- Houses a gerotor pump that delivers up to 3.4 l/min of oil through the same port in both rotations: a ring swings the rotors' 1.5 mm offset from below the axis to above it.
- Datum: the adapter's face, measured toward the cover. Angles are from the horizontal.
- Adapter: bore 42 mm; M6 threads on radius 27 mm at 90, 210 and 330°.
- Ring: 39.8 mm across. Ring and rotors are 12.46 ±0.005 mm wide and run against the flat cover at 33 mm, with 0.02 to 0.06 mm of end play.
- Cover: M6 screws at 30, 150 and 270°, dowels of 5 and 4 mm at 120 and 300°, all on radius 27 mm. Its O-ring, 42 x 1.5 mm, seals on the body's flat face round the pocket. Its stop pin, 2.5 mm thick, ends the ring's swing: it reaches 2.7 mm into the pocket at 0° on radius 18.65 mm.
- Shaft: bush 12 x 15 mm; lip seal 22 x 7 mm, which must not bear delivery pressure.
- Pipes: two G1/4, level with the axis, inlet at 180°, outlet at 0°.
- 5 bar; strength for 15 bar.
- 6,000 a year.

End play decides whether this pump delivers, so the pocket is 12.5 ±0.015 mm deep. Pocket, joint face and bush seat are turned in one chucking. Cast iron is a good running face for the rotors, and sand casting forms the barrel with its port bosses.

The pocket is 40 mm across. In its floor two equal kidneys lie left and right, so they serve the offset in either position. Shallow grooves, 1.5 mm deep, lengthen them and let the closing chamber empty.

Passages of 8 mm join kidneys and ports: 56.7 cm³/s / 0.50 cm² = 1.1 m/s.

A 2.5 mm drilling leads from behind the seal to the inlet and keeps delivery pressure off the lip.

All screws lie at least 30° from the ports, which leaves over 3 mm of iron between the holes. Beside a through hole the pocket's wall has 6.85 mm of iron in all; at 15 bar it bears 1.5 x 20 / 6.85 = 4.4 MPa.

CAD program (CadQuery, mm):

```python
"""Pump body."""

from math import atan, cos, degrees, hypot, radians, sin, tan
import cadquery as cq

CLEAR = {4: 4.5, 5: 5.5, 6: 6.4}
SLIP, CHAMFER = 0.03, 0.5  # play of spigots; lead-in at turned edges
REGISTER_D = 42
REGISTER_H = 4
PUMP_D = 66.5
BODY_L = 33
SAND_DRAFT = 1.2
PORT_X, PORT_Z, PORT_BOSS_R = 42, 13, 12
PORT_THREAD = 13.16
PORT_DEPTH = 14.5
PORT_SEAT_D = 21
PORT_SEAT_H = 1.5
PORT_DRILL, PORT_DRILL_L, PASSAGE_D, PASSAGE_X = 11.8, 17, 8, 10.5
BOLT_R, BLACK_ANGLES, PAINTED_ANGLES = 27, (90, 210, 330), (30, 150, 270)
DOWEL_IN = 6
DOWELS = ((5, 120), (4, 300))  # diameter and angle: they differ, so that the cover and its stop pin fit one way only
POCKET_D, POCKET_H = 40, 12.5
KIDNEY_R, KIDNEY_W, KIDNEY_ARC, KIDNEY_H = 11, 4, 100, 8.5
RELIEF_R, RELIEF_W, RELIEF_ARC, RELIEF_H = 13, 2, 142, 1.5  # lets the oil out of the chamber that closes at full mesh
BUSH_D = 12
BUSH_LEAD = 0.25
SEAL_D, SEAL_H, DRAIN_ROOM_D, DRAIN_ROOM_H, DRAIN_D, DRAIN_X = 22, 7, 20, 2, 2.5, -8.5


def on_circle(radius, angles):
    return [(radius * cos(radians(a)), radius * sin(radians(a))) for a in angles]


def lean(height, angle):
    return height * tan(radians(angle))


def turned(*points):
    """A closed section through (radius, z), revolved about the z axis."""
    return cq.Workplane("XZ").polyline(points).close().revolve(360, (0, 0, 0), (0, 1, 0))


def drilled(d, depth, thread=0, thread_depth=0):
    """A blind hole from z = 0 down, with the drill's point and its thread."""
    mouth = [(thread / 2, 0), (thread / 2, -thread_depth), (d / 2, -thread_depth)] if thread else [(d / 2, 0)]
    return turned((0, 0), *mouth, (d / 2, -depth), (0, -depth - lean(d / 2, 31)))


def arc_slot(radius, width, middle, span, z, depth):
    """A round-ended slot along an arc, from z down."""
    start, end = middle - span / 2, middle + span / 2
    inner, outer = radius - width / 2, radius + width / 2
    tip_r, tip_angle = hypot(radius, width / 2), degrees(atan(width / 2 / radius))
    outer_start, outer_middle, outer_end = on_circle(outer, (start, middle, end))
    inner_start, inner_middle, inner_end = on_circle(inner, (start, middle, end))
    start_tip, end_tip = on_circle(tip_r, (start - tip_angle, end + tip_angle))
    return (
        cq.Workplane("XY", origin=(0, 0, z))
        .moveTo(*outer_start)
        .threePointArc(outer_middle, outer_end)
        .threePointArc(end_tip, inner_end)
        .threePointArc(inner_middle, inner_start)
        .threePointArc(start_tip, outer_start)
        .close()
        .extrude(-depth)
    )


M6_HOLE = (5, 17.5, 6, 15)


def body_casting():
    """The barrel with its two port bosses; z = 0 lies on the adapter."""
    flank = PORT_BOSS_R + lean(PORT_Z, SAND_DRAFT)
    bosses = (
        cq.Workplane("YZ", origin=(-PORT_X, 0, 0))
        .moveTo(flank, 0)
        .lineTo(PORT_BOSS_R, PORT_Z)
        .threePointArc((0, PORT_Z + PORT_BOSS_R), (-PORT_BOSS_R, PORT_Z))
        .lineTo(-flank, 0)
        .close()
        .extrude(2 * PORT_X)
    )
    barrel = cq.Solid.makeCone(PUMP_D / 2 + lean(BODY_L, SAND_DRAFT), PUMP_D / 2, BODY_L)
    return (
        bosses.union(cq.Workplane(obj=barrel))
        .edges()
        .filter(lambda e: e.geomType() not in ("LINE", "CIRCLE"))
        .fillet(2)
    )


SEAL_Z = SEAL_H - REGISTER_H
SEAL_SEAT = [(SEAL_D / 2 + CHAMFER, -REGISTER_H), (SEAL_D / 2, 1 - REGISTER_H), (SEAL_D / 2, SEAL_Z), (DRAIN_ROOM_D / 2, SEAL_Z),
             (DRAIN_ROOM_D / 2, SEAL_Z + DRAIN_ROOM_H), (BUSH_D / 2, SEAL_Z + DRAIN_ROOM_H)]

floor = BODY_L - POCKET_H
body = body_casting().union(cq.Workplane("XY").circle((REGISTER_D - SLIP) / 2).extrude(-REGISTER_H))
body = body.cut(
    turned((0, -REGISTER_H), *SEAL_SEAT, (BUSH_D / 2, floor - BUSH_LEAD), (BUSH_D / 2 + BUSH_LEAD, floor), (POCKET_D / 2, floor),
           (POCKET_D / 2, BODY_L), (0, BODY_L))
)

for radius, width, span, depth in ((KIDNEY_R, KIDNEY_W, KIDNEY_ARC, KIDNEY_H), (RELIEF_R, RELIEF_W, RELIEF_ARC, RELIEF_H)):
    for middle in (0, 180):  # outlet and inlet
        body = body.cut(arc_slot(radius, width, middle, span, floor, depth))

port = (
    cq.Workplane("XY")
    .circle(PORT_SEAT_D / 2)
    .extrude(PORT_SEAT_H)
    .union(drilled(PORT_DRILL, PORT_DRILL_L, PORT_THREAD, PORT_DEPTH))
    .union(drilled(PASSAGE_D, PORT_X - PORT_SEAT_H - PASSAGE_X))
)
for s in (-1, 1):
    body = body.cut(port.rotate((0, 0, 0), (0, 1, 0), s * 90).translate((s * (PORT_X - PORT_SEAT_H), 0, PORT_Z)))

# drains the seal to the inlet
body = body.cut(drilled(DRAIN_D, PORT_Z - SEAL_Z).rotate((0, 0, 0), (1, 0, 0), 180).translate((DRAIN_X, 0, SEAL_Z)))

body = (
    body.faces(">Z")
    .workplane(origin=(0, 0, BODY_L))
    .pushPoints(on_circle(BOLT_R, BLACK_ANGLES))
    .hole(CLEAR[6])
)
for x, y in on_circle(BOLT_R, PAINTED_ANGLES):
    body = body.cut(drilled(*M6_HOLE).translate((x, y, BODY_L)))
for d, angle in DOWELS:
    x, y = on_circle(BOLT_R, (angle,))[0]
    body = body.cut(drilled(d, DOWEL_IN + 2).translate((x, y, BODY_L)))

result = body
```
